- Four per obstacle sensor, 400,000 a year: each keeps the infrared light of one emitter from reaching the receivers inside the housing, and lets it out forward.
- Datum: top edge of the circuit board, x outward, z up.
- Emitter: 1.5 deep, 2.3 wide, 2.3 high, its middle at x -1.8. Its lens reaches x -0.15, on an axis at z 1.2.
- Housing wall: from x 1.1 to 2.1, with a round 4.2 mm aperture on the same axis. The wall itself passes infrared.
- A receiver begins 3.35 mm to one side of the axis.
- It is fitted from inside the housing, before the board, and glued to the housing.

Light must have no way round, either over the emitter or through the housing's wall. So the hood is a box with a nose that fills the aperture. It is injection moulded in ABS coloured with carbon black, because many black plastics let infrared through.

The box has 0.9 mm walls round a room 2.9 wide and 2.5 high, which clears the emitter by 0.3 mm at each side and 0.2 above. Outside it is 4.7 mm wide, so 1 mm remains to the receiver. It is open below, so the board comes up under it with the emitter in place.

The nose is 4.1 mm across and ends just inside the outer face of the wall. Its chamfered tip finds the aperture. A 2.2 mm bore lets the beam out. The front wall hangs 1 mm below the board's top, outside its edge, because the full circle of the nose reaches down that far.

The part in CadQuery (millimetres):

```python
"""Emitter hood. Opaque hood over one emitter. Its nose runs out through the cover, so that no light falls inside. Origin: the top edge of the board."""

import cadquery as cq

COVER_WALL = 1.05
SENSOR_BOARD = (20.6, 24.6, 0.8)
SENSOR_POST = 4.5
EYE_Z, EYE_RING, EYE_HOLE = 6.5, 4.2, 2.2
HOOD_ROOM = (2.8, 2.9, 2.5)
HOOD_WALL, HOOD_PLAY = 0.9, 0.1
EYE_UP = EYE_Z - SENSOR_POST - SENSOR_BOARD[2]


def pin(d, root, tip, lead_in=0.3):
    """A round pin with a chamfered tip."""
    return (
        cq.Workplane("YZ", origin=(root, 0, EYE_UP))
        .circle(d / 2)
        .extrude(tip - root)
        .faces(">X")
        .chamfer(lead_in)
    )


deep, wide, high = HOOD_ROOM
wall, play = HOOD_WALL, HOOD_PLAY
front_low = EYE_UP - EYE_RING / 2 - 0.1

shell = cq.Workplane("XY", origin=(play - deep - wall, 0, 0)).box(
    deep + wall, wide + 2 * wall, high + wall, centered=(False, True, False)
)
front = cq.Workplane("XY", origin=(play, 0, front_low)).box(
    wall, wide + 2 * wall, high + wall - front_low, centered=(False, True, False)
)
room = cq.Workplane("XY", origin=(play - deep, 0, 0)).box(
    deep, wide, high, centered=(False, True, False)
)
bore = cq.Workplane("YZ", origin=(0, 0, EYE_UP)).circle(EYE_HOLE / 2).extrude(3)

hood = shell.union(front).edges("<Z").edges("<X").chamfer(0.3)
hood = hood.union(pin(EYE_RING - 0.1, play + wall, play + wall + COVER_WALL, 0.25))
hood = hood.cut(bore).cut(room)

result = hood
```
